- One of two arms that hold a control cabinet beside the welded steel base of an assembly cell.
- Root: the flat outer face of a steel rail, 75 mm high. The cabinet's floor is level with that rail's top.
- Cabinet: its body spans 12 to 275 mm from the rail's face. Its floor has 6.6 mm holes 75 and 225 mm from that face, on the arm's middle line. Screws come down from inside the cabinet.
- Load: half of a 70 kg cabinet, about 350 N, acting 150 mm out.
- The cabinet's holes may stray by a millimetre or so against the welded arms.
- Indoors; feet and trolleys pass by.
- Yearly need: 4.

350 N at 150 mm is only 52 N m. A 50 x 75 x 3 mm tube with a section modulus of 14,100 mm³ sees under 4 MPa, so strength doesn't choose the size. The height does: 75 mm meets the rail's full face, which gives a long weld and puts the top level with the cabinet floor.

I saw it 270 mm long, so it ends 5 mm short of the cabinet's outer side and nobody catches a shin on it. The screws come from above into a closed tube, so each hole is 9 mm, slightly countersunk, for an M6 rivet nut. They are piloted at 6.5 mm after welding, through the cabinet's own floor, then opened to 9 mm and countersunk with the cabinet lifted off. That way weld distortion can't put them out of line.

The model, in FreeCAD:

```python
"""Outrigger. z runs out from the rail's face, y up from the tube's middle. Its holes are piloted after welding, through those in the cabinet's floor."""

import FreeCAD as App
import Part
from FreeCAD import Vector

EY = Vector(0, 1, 0)
RIVET_NUT = {5: (7, 8.5), 6: (9, 10.5)}  # hole, and length when set
LEAD_IN = 0.5
WIDTH = 1800
SIDE_X = WIDTH / 2
RAIL_W = 50
RAIL_H = 75
TUBE_WALL = 3
TUBE_R = 5
OUTRIGGER_L = 270
CABINET_BOLT_XS = (-1125, -975)


def about(size, middle=0):
    """From and to of a size that is centred."""
    return middle - size / 2, middle + size / 2


def block(xs, ys, zs, radius):
    """A block from and to, its edges along z rounded."""
    box = Part.makeBox(xs[1] - xs[0], ys[1] - ys[0], zs[1] - zs[0], Vector(xs[0], ys[0], zs[0]))
    return box.makeFillet(radius, [e for e in box.Edges if e.BoundBox.ZLength > 1])


def rivet_nut_holes(shape, points, way, size, depth):
    r = RIVET_NUT[size][0] / 2
    for p in points:
        shape = shape.cut(Part.makeCylinder(r, depth + 1, p, way))
        shape = shape.cut(Part.makeCone(r + LEAD_IN, r, LEAD_IN, p, way))
    return shape


def tube(w, h, length):
    """Rectangular tube along z from 0."""
    outside = block(about(w), about(h), (0, length), TUBE_R)
    inside = block(about(w - 2 * TUBE_WALL), about(h - 2 * TUBE_WALL), (-w, length + w), TUBE_R - TUBE_WALL)
    return outside.cut(inside)


part = tube(RAIL_W, RAIL_H, OUTRIGGER_L)
part = rivet_nut_holes(part, [Vector(0, RAIL_H / 2, -SIDE_X - x) for x in CABINET_BOLT_XS], -EY, 6, TUBE_WALL)

result = part
Part.show(result)
```
